- Middle wall of a waterproof hobby servo. It also carries the motor's heat to the outside air.
- Datum: centre of the lower end face, X along the case, Z up. Sizes in mm.
- Covers close both ends, at Z 0 and Z 16.2. Their outline is 40 x 20 with 0.8 corners, and the wall must be flush with it.
- Each end receives a plug 17.2 wide with half-round ends about X ±9.85.
- Motor can: 17 across, axis at X 9.85, Z 1.15 to 14.75. It gives off 3.1 W for seconds at a time and 0.35 W lastingly. Paste may fill a gap.
- A 0.7 rubber cord seals on each end face, between eight-sided outlines of 8.6 and 9.45 half width about X ±10.
- Four 2 mm screws run the full length at X ±17.8, Y ±7.8.
- Mud, water and knocks outside.
- 200,000 a year.

Heat decides the material. Aluminium conducts several hundred times better than plastic, and 6063 extrudes well and anodises against mud and water.

Nothing in the brief needs a section that changes along the length, so it is a hollow extrusion, sawn and then faced flat at both ends for the seal cords. The bore is 17.4 mm wide with half-round ends about X ±9.85. That leaves 0.1 mm round the plugs and 0.2 mm round half the can, thin enough for paste to bridge. Usual extrusion limits, about ±0.2 mm on the bore's width and more on its length, could use up the room round the plugs, so the drawing must hold the bore to ±0.1 mm both ways.

The side walls are 1.3 mm and the end walls 1.45 mm. The 2.2 mm screw holes sit in the solid corners, with about 1.3 mm to the bore. They are drilled half way from each end, which limits the drill's wander over 16.2 mm.

The part is symmetrical both ways, so it cannot be fitted wrongly. Tumbling takes off the burrs before anodising.

The model, in CadQuery:

```python
"""Middle case. It fits either way up and either way round.

Drawn in the servo's frame: the lower end face, the brief's Z 0, lies at Z 5 here."""

import cadquery as cq

CASE_L, CASE_W, CASE_R = 40, 20, 0.8
LOWER_SEAM, UPPER_SEAM = 5, 21.2
SCREW_X, SCREW_Y = 17.8, 7.8
SCREW_HOLE = 2.2
SCREW_PLACES = [(i * SCREW_X, j * SCREW_Y) for i in (-1, 1) for j in (-1, 1)]
STAGE_1 = (0.3, 9, 50, 0.45, -0.45, 0.18)
CENTRE_X = 1
MOTOR_X = CENTRE_X + STAGE_1[0] * (STAGE_1[1] + STAGE_1[2]) / 2
CASE_ROOM = 8.7


case = (
    cq.Workplane("XY", origin=(0, 0, LOWER_SEAM))
    .rect(CASE_L, CASE_W)
    .extrude(UPPER_SEAM - LOWER_SEAM)
    .edges("|Z")
    .fillet(CASE_R)
    # Bore and screw holes
    .faces(">Z")
    .workplane(origin=(0, 0, UPPER_SEAM))
    .slot2D(2 * MOTOR_X + 2 * CASE_ROOM, 2 * CASE_ROOM)
    .cutThruAll()
    .pushPoints(SCREW_PLACES)
    .hole(SCREW_HOLE)
)

result = case
```
